Two latches hold the reclined mast of a stair climber with a passenger on it. Both turn on this one pin, which crosses the foot of the mast.

Distances are from the mast's middle plane, the same on both sides:
- Mast: box tube 60 mm wide, with 10.5 mm holes in line through both walls
- Latches: 6 mm steel, from 33.5 to 39.5 mm, 10.2 mm holes
- Cheek plates: 6 mm steel, from 40 to 46 mm, 10.3 mm holes
- Load: 1.5 kN from each latch, passed to the cheek beside it
- The latches swing 26 degrees at each use.
- Outside the cheeks there is 15 mm of room round the axis before a welded tube.
- The pin must not work its way out, and must be removable for service.

300 a year; some damp.

Each latch sits right beside its cheek, so the load's lever is short: 43 - 36.5 = 6.5 mm between their middles. Bending is 1,500 x 6.5 / 98 = 99 MPa in a 10 mm pin, which C45 carries easily and which also resists wear from the latches.

Bright 10 mm bar fits all the holes as it comes, so only the ends are turned. Near each end is a groove, 8 mm in diameter and 1.05 mm wide, for a standard E-clip. It starts 46.2 mm from the middle, just outside the cheek, so the pin floats by about 0.2 mm each way and the cheeks aren't pinched. A 16 mm clip stays within the 15 mm radius that is free.

With a clip at both ends, the pin can be drawn out to either side. It is 99 mm long, chamfered and zinc-plated.

The model, in CadQuery:

```python
"""Latch pin."""

import cadquery as cq

CHEEK_Y = 40
CHEEK_T = 6
CLIP_Y = CHEEK_Y + CHEEK_T + 0.2

diameter = 10
groove = 8
clip = 1

# Both ends have a chamfer.
pin = (
    cq.Workplane("XY")
    .cylinder(2 * (CLIP_Y + 3.3), diameter / 2)
    .faces("<Z or >Z")
    .edges()
    .chamfer(0.5)
)

clip_groove = (
    cq.Workplane("XY", origin=(0, 0, CLIP_Y))
    .circle(diameter)
    .circle(groove / 2)
    .extrude(clip + 0.05)
)

result = pin.cut(clip_groove).cut(clip_groove.mirror("XY"))
```
